Sacks of 50 kg arrive on a roller conveyor at 0.45 m/s and must come to rest against its far end, ready for a robot. Heights are from the floor and widths from the conveyor's middle. Roller tops are at 939 mm, and sacks are up to 150 mm thick. The conveyor's end plate, 6.35 mm steel, stops at 822 mm and has holes for M8 screws at ±200 mm, at heights of 730 and 795 mm. The sack gives about 12 mm, so it pushes with up to 850 N, away from the end plate. An M18 sensor must see it at 995 mm, and its lead returns over the end plate's edge. We build 60 a year.

The sack needs a broad face, and the sensor's lead needs a way back. So the part is a panel of 500 × 150 mm, from 955 to 1,105 mm high, on two legs 60 mm wide. The lead passes between the legs.

The push acts about 219 mm above the upper screws. There each leg is weakened by its hole, to 52 mm. With plate of 7.94 mm, two legs have a section modulus of 1,093 mm³, and the stress is 850 × 219 / 1,093 = 170 MPa. Mild steel yields at 235 MPa. Plate of 6.35 mm would reach 266 MPa and bend.

The same thickness gives the M8 screws six turns of thread, so the four holes are tapped in the plate and no nuts are needed behind it. The sensor's 18 mm hole is tapped too, M18 × 1, so that the sensor ends flush with the face that the sacks meet, and one nut behind the plate locks it.

The outline is laser-cut, and its edges are chamfered 0.5 mm so that they do not cut the sacks.

The model, in CadQuery:

```python
"""Stop plate."""

import cadquery as cq

T8 = 7.94
EDGE = 0.5
CORNER_R = 2
BAG_SENSOR_Z = 995
STOP_PLATE, STOP_PLATE_Z, STOP_LEG_X, STOP_LEG_W, STOP_SCREW_Z = (500, 150), 955, 200, 60, (730, 795)

STOP_SCREWS = [(k * STOP_LEG_X, z) for k in (-1, 1) for z in STOP_SCREW_Z]


def make_stop_plate():
    """Drawn lying down: y is the height from the floor, x runs from the conveyor's middle, and the face at z = T8 meets the sacks and the end plate."""
    w, h = STOP_PLATE
    leg_foot = STOP_SCREW_Z[0] - 20
    legs = (
        cq.Workplane("XY")
        .pushPoints([(k * STOP_LEG_X, leg_foot) for k in (-1, 1)])
        .box(STOP_LEG_W, STOP_PLATE_Z - leg_foot, T8, centered=(True, False, False))
    )
    return (
        cq.Workplane("XY")
        .center(0, STOP_PLATE_Z + h / 2)
        .rect(w, h)
        .extrude(T8)
        .edges("|Z")
        .fillet(6)
        .union(legs)
        .edges("|Z")
        .filter(lambda e: abs(e.Center().x) < STOP_LEG_X + STOP_LEG_W / 2 + 1)
        .fillet(CORNER_R)
        .faces("|Z")
        .edges()
        .chamfer(EDGE)
        .faces(">Z")
        .workplane(origin=(0, 0, T8))
        .pushPoints(STOP_SCREWS)
        .hole(8)
        .pushPoints([(0, BAG_SENSOR_Z)])
        .hole(18)
    )


result = make_stop_plate()
```
